This is the fixed foot of a floor-mounted robot arm of about 270 kg. Datum: the upright turning axis, z = 0 at the floor.

- Reducer on top: seat at z 178, pilot Ø199, twelve M10 from below on Ø232. Under it a Ø165 gear turns at z 136 to 152.
- Motor, hung from a face at z 124, 105.75 mm off the axis at 225°: pilot Ø64, flange Ø182, four M8 on Ø168, 110 mm deep.
- Cable tube on the axis, Ø52 press seat.
- Clamp for the cables that enter this tube, hung from a face at z 60, 170 mm out at 45°: one M6.
- Soft stop pin Ø32, foot at z 42, 163.5 mm out at 103°. It is struck sideways at z 184 with up to 30 kN and must be free to bend.
- Turntable above z 167.
- Two side openings, 120 x 50, for connector and circuit board.
- Floor: M16 anchors; overturning moment 10.4 kN m, once in an overrun.
- Passes a 900 mm door; IP54; liftable by crane.
- 300 a year.

The base wants stiffness and a closed shell, and its weight does no harm, so I cast it in ductile iron, in sand, over one core. Walls are about 10 mm, the deck 12 mm.

Four feet reach 388 mm out, 776 mm across, with two anchors each at 362 mm. The worst anchor sees 10.4 / (4 × 0.361) = 7.2 kN. Two of them, 72 mm beyond the skirt, bend the foot with 1.04 kN m. Its two 10 mm ribs, 83 mm high there, carry this alone at about 45 MPa.

The stop pin stands in a bore from z 42 to 96. Above that, a slot of 92 x 33 lets it bend along its path without prising the deck open.

Reducer seat, gear room and motor face are milled; the ledge for the bottom plate takes 24 M5, close enough to squeeze a gasket evenly. Four blind M12 holes in cast bosses take lifting rings without opening the shell.

The part in CadQuery (millimetres):

```python
"""Base."""

import math
import cadquery as cq


def ring(radius, count, start=0.0):
    return at_angles(radius, [start + 360 * k / count for k in range(count)])


def at_angles(radius, angles):
    return [(radius * math.cos(math.radians(a)), radius * math.sin(math.radians(a))) for a in angles]


def grid(half_x, half_y):
    return [(i * half_x, j * half_y) for i, j in ((1, 1), (-1, 1), (-1, -1), (1, -1))]


def flipped(plane):
    return cq.Plane(plane.origin, plane.xDir, plane.zDir * -1)


def level(z):
    return cq.Plane((0, 0, z), (1, 0, 0), (0, 0, 1))


def lying(angle, radius, z):
    """A level plane at that bearing, with its x axis away from the z axis."""
    (x, y), = at_angles(1, [angle])
    return cq.Plane((radius * x, radius * y, z), (x, y, 0), (0, 0, 1))


def facing(angle, radius, z):
    """An upright plane that looks away from the z axis at that bearing."""
    (x, y), = at_angles(1, [angle])
    return cq.Plane((radius * x, radius * y, z), (-y, x, 0), (x, y, 0))


PITCH = {3: 0.5, 4: 0.7, 5: 0.8, 6: 1.0, 8: 1.25, 10: 1.5, 12: 1.75, 16: 2.0}
CLEARANCE = {3: 3.4, 4: 4.5, 5: 5.5, 6: 6.6, 8: 9, 10: 11, 16: 17.5}
MILLED = 0.05  # a side, more in a bore that the boring head can't cut
DRAFT, PRINT, SPOT_FACE, STOCK = 1.5, 25, 2, 3  # of castings: core prints, depth of spot faces, machining stock
SLOPE = math.tan(math.radians(DRAFT))
SEAL_LEAD = (2 * math.tan(math.radians(30)), 2)  # across and along: the mouth of a bore that takes an O-ring
MARK_D, MARK_DEPTH = 4, 2.5  # of dimples. Two of them line up across each joint at its zero, which finds the motor's turn; the encoder does the rest
EARTH_THREAD = 12
BASE_R, BASE_SKIRT, BASE_NECK_R, BASE_NECK, BASE_DECK, BASE_WALL = 289, 90, 203, 131, 164, 9
BASE_SHOULDER_R = 223
FOOT_ROOT, FOOT_TIP, FOOT_END, FOOT_PLATE, FOOT_RIB, FOOT_RIB_TIP = (250, 90), (366, 72), 388, 14, 10, 46
FOOT_BAY, FOOT_BLEND = 277, 12  # the ribs blend into the skirt
ANCHORS, ANCHOR_FACE = [p for a in (0, 90, 180, 270) for p in at_angles(362, (a - 4.4, a + 4.4))], 32
BASE_DOWELS, DOWEL_D = at_angles(320, (0, 180)), 12
BASE_BOSS_R, BASE_BOSS, J1_SEAT, GEAR_ROOM_R, GEAR_FLOOR = 134, 124, 178, 86, 133
SOLE = 7
SOLE_R = 276
SOLE_SCREWS = ring(267, 24, 7.5)
SOLE_THREAD = 8.5
LEDGE_R, LEDGE_TOP = 258, 21  # the sole plate's gasket lies on it all round
HATCH_R = 278
HATCH_Z = 46
HATCH = (146, 70)
WINDOW = (120, 50)
HATCH_SCREWS, CONNECTOR_BEARING, BATTERY_BEARING = grid(67, 28), 45, 135
POST_R = 170
POST = (24, 44)
TWIN_CLAMP_HEIGHT = 28
POST_FOOT = HATCH_Z + TWIN_CLAMP_HEIGHT / 2
BASE_EARTH = lying(67, 100, BASE_BOSS)
LIFT_SCREW, LIFT_THREAD, LIFT_POINTS = 12, 22, [facing(bearing, BASE_R, 55) for bearing in (0, 90, 180, 270)]  # four swivel rings lift the folded robot; set screws shut the holes
LIFT_BOSS_WIDTH, LIFT_BOSS_DEPTH, LIFT_BOSS_TOP, LIFT_BOSS_BOTTOM = 30, 36, 110, 42  # it hangs from the rib inside the skirt, and gives each ring its whole thread in a blind hole
BASE_MARK = facing(90, BASE_NECK_R, BASE_DECK - 6)
MODULE = 1.5
PINION_TEETH = 33
WHEEL_TEETH = 108
J1_MOTOR_BEARING, J1_CENTRES = 225, MODULE * (PINION_TEETH + WHEEL_TEETH) / 2
J1_BOTTOM, J1_PILOT_R = 154, 99.5
J1_CASE_SCREWS = at_angles(116, [J1_MOTOR_BEARING + 56.25 + 22.5 * k for k in range(12)])
J1_INLET = facing(CONNECTOR_BEARING, BASE_NECK_R + 1, GEAR_FLOOR + 10)  # grease goes in under the reducer
J1_WAY = BASE_NECK_R - GEAR_ROOM_R + 1.5
TUBE_SPIGOT_R = 26
ROD_AT = (38, -159)
STOP_BEARING, STOP_R = math.degrees(math.atan2(ROD_AT[1], ROD_AT[0])) + 180, math.hypot(*ROD_AT)
STOP_PIN_R, STOP_PIN_FOOT, STOP_PIN_ROOT = 16, 42, 96
STOP_SLOT, STOP_WALL = (92, 33), 8
GREASE_THREAD = 13
MOTOR_FLANGE_R, MOTOR_SCREW, MOTOR_SCREW_R, MOTOR_PILOT_R = 91, 8, 84, 32
MOTOR_ANGLES = (60, 120, 240, 300)
MOTOR_RECESS = [(2 * MOTOR_PILOT_R, 31), (30, 42)]  # for the pinion, and for its screw


def outline(work, corners):
    """Draws the closed outline through (x, y) or (x, y, radius) corners; the first one is sharp."""
    work = work.moveTo(*corners[0])
    for before, corner, after in zip(corners, corners[1:], [*corners[2:], corners[0]]):
        if len(corner) == 2:
            work = work.lineTo(*corner)
            continue
        p, size = cq.Vector(*corner[:2]), corner[2]
        u, v = (cq.Vector(*before[:2]) - p).normalized(), (cq.Vector(*after[:2]) - p).normalized()
        half = u.getAngle(v) / 2
        back = size / math.tan(half)
        start, end = p + u * back, p + v * back
        middle = p + (u + v).normalized() * (size / math.sin(half) - size)
        work = work.lineTo(start.x, start.y).threePointArc((middle.x, middle.y), (end.x, end.y))
    return work.close()


def oblong(length, width, radius):
    return cq.Sketch().rect(length, width).vertices().fillet(radius)


def turn(profile, plane=level(0)):
    """Revolves a half section of (radius, z) corners about the plane's z axis."""
    upright = cq.Plane(plane.origin, plane.xDir, plane.yDir * -1)
    return outline(cq.Workplane(upright), profile).revolve(360, (0, 0, 0), (0, 1, 0))


def drafted(length, width, radius, plane, height):
    """A rounded block that stands on the plane and narrows by the draft."""
    less = abs(height) * SLOPE
    end = oblong(length - 2 * less, width - 2 * less, radius - less)
    return (
        cq.Workplane(plane)
        .placeSketch(oblong(length, width, radius), end.moved(cq.Location((0, 0, height))))
        .loft(ruled=True)
    )


def holes(plane, spots, *steps, point=False, above=0.0):
    """Holes of (diameter, depth) steps under the plane; point: the drill's cone stays."""
    corners, top = [(0, above)], above
    for d, depth in steps:
        corners, top = [*corners, (d / 2, top), (d / 2, -depth)], -depth
    corners.append((0, top - point * steps[-1][0] / 2 * math.tan(math.radians(20))))
    tool = turn(corners).val()
    return cq.Workplane(plane).pushPoints(spots).eachpoint(lambda loc: tool.moved(loc), True)


def tapped(plane, spots, size, depth, above=0.0):
    return holes(plane, spots, (size, depth), (size - PITCH[size], depth + 2.5 * PITCH[size]), point=True, above=above)


def dimple(plane):
    return turn([(0, 2), (MARK_D / 2, 2), (MARK_D / 2, -MARK_DEPTH), (0, -MARK_DEPTH - MARK_D / 2 / math.tan(math.radians(118 / 2)))], plane)


def seal_lead(plane, radius):
    return turn([(0, 0), (radius + SEAL_LEAD[0], 0), (radius, -SEAL_LEAD[1]), (0, -SEAL_LEAD[1])], plane)


def base_foot():
    end_x, end_y = FOOT_TIP
    root_x, root_y = FOOT_ROOT
    splay = (root_y - end_y) / (end_x - root_x)

    def bay_plan(work, less):
        inner, outer = FOOT_BAY + less, FOOT_END + 9
        half = lambda x: end_y - FOOT_RIB + (end_x - x) * splay - less * math.hypot(1, splay)
        blend = FOOT_BLEND - less
        return outline(work, [(outer, half(outer)), (inner, half(inner), blend), (inner, -half(inner), blend), (outer, -half(outer))])

    def foot_plan(work, less):
        return (
            work.moveTo(end_x - less, end_y - less)
            .lineTo(root_x, root_y - less)
            .lineTo(root_x, less - root_y)
            .lineTo(end_x - less, less - end_y)
            .threePointArc((FOOT_END - less, 0), (end_x - less, end_y - less))
            .close()
        )

    height = BASE_SKIRT - FOOT_PLATE
    bay = bay_plan(cq.Workplane(level(FOOT_PLATE)), height * SLOPE).workplane(offset=height)
    bay = bay_plan(bay, 0).loft(ruled=True)

    foot = foot_plan(cq.Workplane("XY"), 0).workplane(offset=BASE_SKIRT)
    foot = foot_plan(foot, BASE_SKIRT * SLOPE).loft(ruled=True)

    side = [(root_x, 0), (FOOT_END + 5, 0), (FOOT_END + 5, FOOT_PLATE), (end_x + 1, FOOT_PLATE), (end_x, FOOT_RIB_TIP, 14),
            (BASE_R - 12, BASE_SKIRT - 1), (root_x, BASE_SKIRT - 1)]
    return foot.intersect(outline(cq.Workplane("XZ"), side).extrude(100, both=True)).cut(bay)


def base_body():
    body = turn([(0, 0), (BASE_R + 1, 0), (BASE_R - 1.3, BASE_SKIRT, 5), (BASE_SHOULDER_R, BASE_NECK, 10), (BASE_NECK_R + 1, BASE_NECK + 1, 3),
                 (BASE_NECK_R, BASE_DECK), (BASE_BOSS_R, BASE_DECK), (BASE_BOSS_R, J1_SEAT), (J1_PILOT_R + MILLED, J1_SEAT),
                 (J1_PILOT_R + MILLED, J1_BOTTOM - 1), (GEAR_ROOM_R, J1_BOTTOM - 1), (GEAR_ROOM_R, GEAR_FLOOR), (0, GEAR_FLOOR)])
    foot = base_foot()
    for angle in (0, 90, 180, 270):
        body = body.union(foot.rotate((0, 0, 0), (0, 0, 1), angle))
    return body


def base_room():
    inner = BASE_R - BASE_WALL
    room = turn([(0, -PRINT), (SOLE_R + 1, -PRINT), (SOLE_R + 2, -STOCK), (SOLE_R + 2, SOLE), (LEDGE_R, SOLE), (LEDGE_R, LEDGE_TOP - 1), (inner - 0.5, LEDGE_TOP, 3),
                 (inner - 2.5, BASE_SKIRT - 6, 5), (BASE_SHOULDER_R - 2, BASE_NECK - BASE_WALL - 1), (BASE_NECK_R - BASE_WALL, BASE_NECK - BASE_WALL, 5),
                 (BASE_NECK_R - BASE_WALL - 1, BASE_DECK - 12, 5), (BASE_BOSS_R + 1, BASE_DECK - 12, 5), (BASE_BOSS_R, BASE_BOSS), (0, BASE_BOSS)])
    room = room.cut(turn([(0, BASE_BOSS), (MOTOR_FLANGE_R + 4, BASE_BOSS), (MOTOR_FLANGE_R + 5, BASE_DECK), (0, BASE_DECK)],
                         lying(J1_MOTOR_BEARING, J1_CENTRES, 0)))
    for angle in (0, 90, 180, 270):
        room = room.cut(drafted(140, 14, 4, lying(angle, 212, BASE_DECK), 92 - BASE_DECK))
        room = room.cut(drafted(2 * LIFT_BOSS_DEPTH, LIFT_BOSS_WIDTH, 6, lying(angle, BASE_R, LIFT_BOSS_TOP), LIFT_BOSS_BOTTOM - LIFT_BOSS_TOP))
    for bearing in (CONNECTOR_BEARING, BATTERY_BEARING):
        room = room.cut(drafted(60, HATCH[0] + 44, 6, lying(bearing, HATCH_R + 12, BASE_SKIRT + 20), SOLE + 2 - BASE_SKIRT - 20))
    length, width = (size + 2 * STOP_WALL + 3 for size in STOP_SLOT)
    room = room.cut(drafted(width, length, width / 2 - 2, lying(STOP_BEARING, STOP_R, BASE_DECK), STOP_PIN_ROOT - STOP_WALL - BASE_DECK))
    room = room.cut(drafted(width - 6, width + 22, width / 2 - 5, lying(STOP_BEARING, STOP_R, STOP_PIN_ROOT), STOP_PIN_FOOT - STOP_WALL - STOP_PIN_ROOT))
    way = lying(CONNECTOR_BEARING, (BASE_BOSS_R + BASE_NECK_R) / 2 - 3, BASE_DECK)
    room = room.cut(drafted(80, 22, 4, way, GEAR_FLOOR - 1 - BASE_DECK))  # round the grease way
    return room.cut(drafted(*POST, 6, lying(CONNECTOR_BEARING, POST_R, BASE_DECK), POST_FOOT - BASE_DECK))


under = flipped(lying(J1_MOTOR_BEARING, J1_CENTRES, BASE_BOSS))
stop_root = lying(STOP_BEARING, STOP_R, STOP_PIN_ROOT)

base = (
    base_body()
    .cut(base_room())
    .cut(holes(level(FOOT_PLATE), ANCHORS, (ANCHOR_FACE, SPOT_FACE), (CLEARANCE[16], FOOT_PLATE)))
    .cut(holes(level(FOOT_PLATE), BASE_DOWELS, (DOWEL_D, FOOT_PLATE)))
    .cut(turn([(0, J1_SEAT), (J1_PILOT_R + 1, J1_SEAT), (J1_PILOT_R, J1_SEAT - 1), (0, J1_SEAT - 1)]))
    .cut(holes(level(GEAR_FLOOR), [(0, 0)], (2 * TUBE_SPIGOT_R, GEAR_FLOOR - BASE_BOSS)))
    .cut(holes(level(J1_SEAT), J1_CASE_SCREWS, (CLEARANCE[10], J1_SEAT - BASE_BOSS)))
    .cut(holes(under, [(0, 0)], (2 * MOTOR_FLANGE_R + 12, 0), *MOTOR_RECESS, above=30))
    .cut(tapped(under, at_angles(MOTOR_SCREW_R, MOTOR_ANGLES), MOTOR_SCREW, 17))
    .cut(seal_lead(under, MOTOR_PILOT_R))
    .cut(tapped(flipped(BASE_EARTH), [(0, 0)], 5, EARTH_THREAD))
    .cut(tapped(flipped(lying(CONNECTOR_BEARING, POST_R, POST_FOOT)), [(0, 0)], 6, 15))
    .cut(tapped(flipped(level(SOLE)), SOLE_SCREWS, 5, SOLE_THREAD))
    .cut(cq.Workplane(stop_root).slot2D(*STOP_SLOT, 90).extrude(BASE_DECK - STOP_PIN_ROOT))
    .cut(holes(stop_root, [(0, 0)], (2 * STOP_PIN_R, STOP_PIN_ROOT - STOP_PIN_FOOT)))
)
for bearing in (CONNECTOR_BEARING, BATTERY_BEARING):
    plane = facing(bearing, HATCH_R, HATCH_Z)
    base = (
        base.cut(cq.Workplane(plane).placeSketch(oblong(HATCH[0] + 30, HATCH[1] + 4, 10)).extrude(20))
        .cut(cq.Workplane(plane).placeSketch(oblong(*WINDOW, 10)).extrude(-24))
        .cut(tapped(plane, HATCH_SCREWS, 5, 10))
    )
base = base.cut(holes(J1_INLET, [(0, 0)], (10, GREASE_THREAD), (10 - PITCH[10], J1_WAY), point=True, above=2))
for plane in LIFT_POINTS:
    base = base.cut(tapped(plane, [(0, 0)], LIFT_SCREW, LIFT_THREAD, above=1))
base = base.cut(dimple(BASE_MARK))

result = base
```
